An action camera of 160 g rides above the nose of a quadcopter in a separate soft holder, whose loops hook over two pins. Each pin stands square on the inner face of a metal side wall, on a round knob 5.2 mm across, and points toward the craft's centreline, 11 mm away. An M2 screw comes through the wall from outside and reaches 3.7 mm into the pin. At full thrust a pin carries up to 5 N across its axis, and the loop must not slip off the free end. The craft flies outdoors in dry weather. 6,000 pins are needed each year.

A loop stays on a pin if it drops into a groove, so this is a 4.4 mm round, 4 mm long, with a groove 1 mm wide and 0.4 mm deep round its middle. With the groove in the centre, either end can go against the wall and the fitter can't get it wrong.

It is turned from 6061-T6 bar. The M2 thread runs right through, which suits the 3.7 mm of screw and also works from both ends. Under the groove 0.8 mm of wall is left round the thread. With 5 N acting 2 mm from the wall, the moment is at most 10 N mm; even on the grooved section's 4.1 mm³ that would be only 2.4 MPa. The diameter stays inside the 5.2 mm knob, so the pin has a full seat, and 0.2 mm chamfers keep the rims of its ends from cutting the loop as it goes on. The groove's own two rims, against which the loop pulls, could cut it if they were left sharp, so each is rounded to 0.1 mm, which still leaves 0.3 mm of square flank to hold the loop.

The part in CadQuery (millimetres):

```python
"""Mount pin."""

import cadquery as cq

SPACER_EDGE = 0.2
THREAD = 2  # a short one right through

PIN_D, PIN_L, PIN_GROOVE = 4.4, 4, (3.6, 1.5, 2.5)  # groove: diameter, from, to
GROOVE_RIM_R = 0.1  # the loop pulls against these rims

d, start, end = PIN_GROOVE
groove = cq.Workplane("XY", origin=(0, 0, start)).circle(PIN_D).circle(d / 2).extrude(end - start)

result = (
    cq.Workplane("XY")
    .circle(PIN_D / 2)
    .extrude(PIN_L)
    .edges("%CIRCLE")
    .chamfer(SPACER_EDGE)
    .cut(cq.Workplane("XY").circle(THREAD / 2).extrude(PIN_L))
    .cut(groove)
    .edges("%CIRCLE")
    .filter(lambda e: abs(e.radius() - PIN_D / 2) < 0.01 and start - 0.1 < e.Center().z < end + 0.1)
    .fillet(GROOVE_RIM_R)
)
```
